- Sliding earth contact at one end of a connector insert. It must touch before the power pins do.
- Datum: the insert's screw faces at z 0, x outward from the connector's centre, z toward the mate, in mm.
- Below: a steel earth bracket, up to z 1.5. Above: the insert's plastic deck, from z 2.
- Two M3 screws at x 22, y ±13.5 clamp it on the bracket; two 2.4 plastic studs pass at x 16.5, y ±9.5.
- Way up through the deck: a slot from x 14 to 18, 7.4 wide.
- Mate: a fixed flat blade, 7 wide, outer face at x 15, starting at z 6 when locked. Side play is 0.36 either way.
- Touch at z 13.2 or higher; above the deck, nothing past z 17.5 or x 18.
- 500 matings, up to 100 °C, 200,000 a year.

Play of 0.36 mm either way rules out a stiff tongue: the contact must keep pressing when the blade moves off. The piece is stamped and bent from 0.5 mm phosphor bronze and nickel plated.

The tongue is 7 mm wide and leans inward to a crest at z 14.5, well above the required 13.2. At rest its face stands 0.67 mm inside the blade's, nearly twice the play. As a cantilever roughly 13 mm long it presses with about 7 N when centred, and still 3.4 N with the play against it. Beyond the crest the tip turns outward by 1.3 mm, so the blade rides in without catching.

The foot is a flat plate between bracket and deck. Its two ears have 3.4 mm holes, so the screws clamp it without threading into it, and two small holes take the studs. Reliefs 1.5 mm wide beside the tongue let it bend without tearing the plate. The root bend has a 1.5 mm inside radius, three times the thickness.

The model, in OpenSCAD:

```openscad
// Earth spring.

$fn = 96;

FIXING = [44, 27];
STUD_AT = [16.5, 9.5];
STUD_D = 2.4;
FIT = 0.1;
PLATE_X = 13.7;
EAR_R = 3.3;
RELIEF = 1.5;
M3_CLEAR = 3.4;
BRACKET_T = 1.5;
STRIP_T = 0.5;
STRIP_BEND = 1.5;
STRIP_NOTCH_X = 18.5;
TONGUE_W = 7;
BLADE_X = 14.5;
SPRING_X = 16.3;
SPRING_H = 15;
SPRING_PRESS = 0.75;  // from the blade's face in to the crest's corner, before rounding; about twice the side play
SPRING_LEAD = [1.3, 1.8];
eps = 0.01;

// The arc of radius r that rounds corner p between a and b, shifted to the left by d.
function bend(a, p, b, r, d = 0) =
    let (
        u = (p - a) / norm(p - a),
        v = (b - p) / norm(b - p),
        side = sign(cross(u, v)),
        turn = acos(u * v),
        centre = p + (v - u) / norm(v - u) * r / cos(turn / 2),
        start = atan2(u.y, u.x) - 90 * side,
        steps = ceil($fn * turn / 360)
    )
    [for (i = [0:steps])
        let (t = start + side * turn * i / steps)
        centre + (r - side * d) * [cos(t), sin(t)]];

// The vector of length d to the left of the way from a to b.
function left(a, b, d) = let (u = (b - a) / norm(b - a)) d * [-u.y, u.x];

// One side of a strip, at distance d to the left of its middle line.
function strip_side(points, r, d) =
    let (n = len(points))
    [
        points[0] + left(points[0], points[1], d),
        for (i = [1:n - 2]) each bend(points[i - 1], points[i], points[i + 1], r, d),
        points[n - 1] + left(points[n - 2], points[n - 1], d)
    ];

// A face through corners [x, y, radius].
module outline(corners) {
    n = len(corners);
    xy = [for (c = corners) [c.x, c.y]];
    polygon([for (i = [0:n - 1])
        each bend(xy[(i + n - 1) % n], xy[i], xy[(i + 1) % n], corners[i][2])]);
}

// The section of a strip along its middle line, with that inside radius at the bends.
module bent(points, thickness, radius) {
    r = radius + thickness / 2;
    right_side = strip_side(points, r, -thickness / 2);
    polygon(concat(
        strip_side(points, r, thickness / 2),
        [for (i = [len(right_side) - 1:-1:0]) right_side[i]]
    ));
}

STRIP_MID = BRACKET_T + STRIP_T / 2;
CREST_X = BLADE_X + 1.5 * STRIP_T - SPRING_PRESS;
SPRING_LINE = [
    [STRIP_NOTCH_X, STRIP_MID],
    [SPRING_X, STRIP_MID],
    [CREST_X, SPRING_H],
    [CREST_X + SPRING_LEAD[0], SPRING_H + SPRING_LEAD[1]]
];

// The flat with its two screw ears, notched on its inner side, where the tongue is bent out of it.
module earth_plate(line, width, ear_d) {
    x = FIXING[0] / 2 + EAR_R;
    y = FIXING[1] / 2 + EAR_R;
    root = line[0][0];
    w = width / 2 + RELIEF;
    difference() {
        outline([
            [PLATE_X, -y, 1], [x, -y, EAR_R], [x, y, EAR_R], [PLATE_X, y, 1],
            [PLATE_X, w, 1], [root, w, 0.7], [root, -w, 0.7], [PLATE_X, -w, 1]
        ]);
        for (side = [-1, 1]) {
            translate([FIXING[0] / 2, side * FIXING[1] / 2]) circle(d = ear_d);
            translate([STUD_AT.x, side * STUD_AT.y]) circle(d = STUD_D + FIT);
        }
    }
}

line = SPRING_LINE;
width = TONGUE_W;
thickness = STRIP_T;
radius = STRIP_BEND;
ear_d = M3_CLEAR;

union() {
    translate([0, 0, line[0][1] - thickness / 2])
        linear_extrude(thickness)
            earth_plate(line, width, ear_d);
    // the tongue starts a little inside the flat
    rotate([90, 0, 0])
        linear_extrude(width, center = true)
            bent([line[0] + [eps, 0], line[1], line[2], line[3]], thickness, radius);
}
```
